- This part joins a sliding ball screw to the tool plate of a small actuator, and strikes the home stop.
- Datum: the screw's front shoulder, forward positive. From it a male M3 end reaches to 4.5 mm.
- Tool plate: a flat seat at 7 mm, with a slot in it 5.55 mm wide, 10 mm long and 1.7 mm deep. An M3 screw comes back through the plate, its tip at 5 mm.
- Spiral cover: 10.5 mm inside; slides over the part in assembly, and its front end is centred by it.
- Home stop: a urethane ring, 8 mm outside and 4.4 mm inside, meets the rear face.
- Loads: 128 N thrust both ways, 0.096 N m of torque, an estimated 600 N on the stop.
- Tightened on the screw to 0.8 N m.
- Dry room air, no paint or oil. 1,500 a year.

Two M3 threads meet here from opposite sides, so one M3 hole tapped right through serves both. The ball screw fills 4.5 mm from the rear and the plate's screw 3.5 mm from the front, with 0.5 mm between their tips.

The body is 10.4 mm across. That lets the spiral cover pass and centres it with 0.1 mm of play, and it gives the buffer a full face to strike. It is 7 mm long, from the screw's shoulder to the plate's seat.

Torque must not rely on the screw's grip. A tongue 1.5 mm high, turned to 7 mm and milled to 5.5 mm across flats, drops into the plate's slot and stops 0.2 mm short of its floor. The edges of the flats are about 4.3 mm apart, so 96 N mm loads them with 22 N. The same flats take the spanner for tightening.

I turn it from 303 stainless and passivate it: it cuts well and needs no coating.

CAD program (OpenSCAD, mm):

```openscad
// Rod end. Its rear face, which meets the buffer, is at z = 0. The spiral cover passes over it.

$fn = 96;
eps = 0.01;

OVERTRAVEL = 1;  // to the buffer at each end
LEAD_IN = 0.3;
EDGE = 0.2;
PLATE_AT = 79;
PLATE_RECESS = 2;
ROD_PILOT_D = 7;
ROD_END_FLATS = 5.5;
ROD_END_PILOT = 1.5;
SCREW_M = 3;
SPIRAL_AT = 69;
SPIRAL_BORE = 10.5;
SPIRAL_L = PLATE_AT + PLATE_RECESS - SPIRAL_AT;
ROD_END_D = SPIRAL_BORE - 0.1;
BUFFER_T = 4;
ROD_END_AT = SPIRAL_AT + BUFFER_T + OVERTRAVEL;

// The solid of revolution of an outline of (diameter, z).
module turned(profile) {
    rotate_extrude()
        polygon([for (p = profile) [p[0] / 2, p[1]]]);
}

ROD_END_L = SPIRAL_AT + SPIRAL_L - ROD_END_AT;

top = ROD_END_L + ROD_END_PILOT;
c = LEAD_IN;

module body() {
    turned([[0, 0], [ROD_END_D - 2 * c, 0], [ROD_END_D, c],
            [ROD_END_D, ROD_END_L - c], [ROD_END_D - 2 * c, ROD_END_L], [0, ROD_END_L]]);
}

// The pilot with its two flats, rooted in the body.
module pilot() {
    intersection() {
        turned([[0, ROD_END_L - 1], [ROD_PILOT_D, ROD_END_L - 1], [ROD_PILOT_D, top - c],
                [ROD_PILOT_D - 2 * c, top], [0, top]]);
        cube([ROD_END_FLATS, 2 * ROD_PILOT_D, 2 * top + 2], center = true);
    }
}

// The screw's hole, chamfered at both ends.
module bore() {
    mouth = SCREW_M + 2 * (EDGE + eps);
    turned([[0, -eps], [mouth, -eps], [SCREW_M, EDGE],
            [SCREW_M, top - EDGE], [mouth, top + eps], [0, top + eps]]);
}

module rod_end() {
    difference() {
        union() {
            body();
            pilot();
        }
        bore();
    }
}

rod_end();
```
